- Holds a rubber wiper in the mouth of a sleeve, round a shaft that slides in and out.
- Datum: the sleeve's mouth. Its bore is 43.00 mm across and 7.5 mm deep, and ends at a step down to 36 mm.
- The wiper's body is 42.4 mm across and 4.7 mm high when free, and should be slightly squeezed both ways. Its lip points out of the mouth. It is 38.2 mm across where it leaves the body and stands out 2.8 mm; it must stay inside the mouth and free to flex.
- The shaft is 35.95 mm across. Its shoulder comes to 1 mm outside the mouth.
- It must stay put against grease pushed out past the lip, and come out with hand tools when the wiper is renewed.
- Mud, water and grease.
- 10,000 a year.

A thin drawn cup does this with no thread or clip. I use 0.6 mm DC01 sheet, which draws easily, and zinc plate it against the wet.

The cup is 43.1 mm across, 0.1 mm larger than the bore, so it holds by its press fit. It is 5 mm deep: its rim rests on the step and its floor lies 2.5 mm inside the mouth, safe from the shaft's shoulder. That leaves 4.4 mm inside for a 4.7 mm wiper, a squeeze of 0.3 mm. The wall squeezes it round the outside too.

The floor has a 39 mm hole. The lip passes through with 0.4 mm to spare all round, and the edge gives a hook something to pull on.

The inner corner radius is 1.2 mm, two sheet thicknesses, so the draw doesn't tear it. The hole is pierced last, to stay round.

The part in CadQuery (millimetres):

```python
"""Seal retainer. z = 0 is the outer face of its floor, 2.5 mm inside the sleeve's mouth; +Z points into the sleeve."""

import cadquery as cq

MOUTH_D = 43
RETAINER_DEPTH, RETAINER_HOLE = 5, 39  # pressed in, and prised out to renew the wiper
SHEET, SHEET_R, SHEET_PRESS = 0.6, 1.2, 0.1

d = MOUTH_D + SHEET_PRESS
depth = RETAINER_DEPTH
sheet = SHEET
hole = RETAINER_HOLE

r = d / 2
bend = SHEET_R + sheet  # outside radius of the bend

result = (
    cq.Workplane("XZ")
    .moveTo(hole / 2, 0)
    .lineTo(r - bend, 0)
    .tangentArcPoint((r, bend), relative=False)
    .lineTo(r, depth)
    .lineTo(r - sheet, depth)
    .lineTo(r - sheet, bend)
    .tangentArcPoint((r - bend, sheet), relative=False)
    .lineTo(hole / 2, sheet)
    .close()
    .revolve(360, (0, 0), (0, 1))
)
```
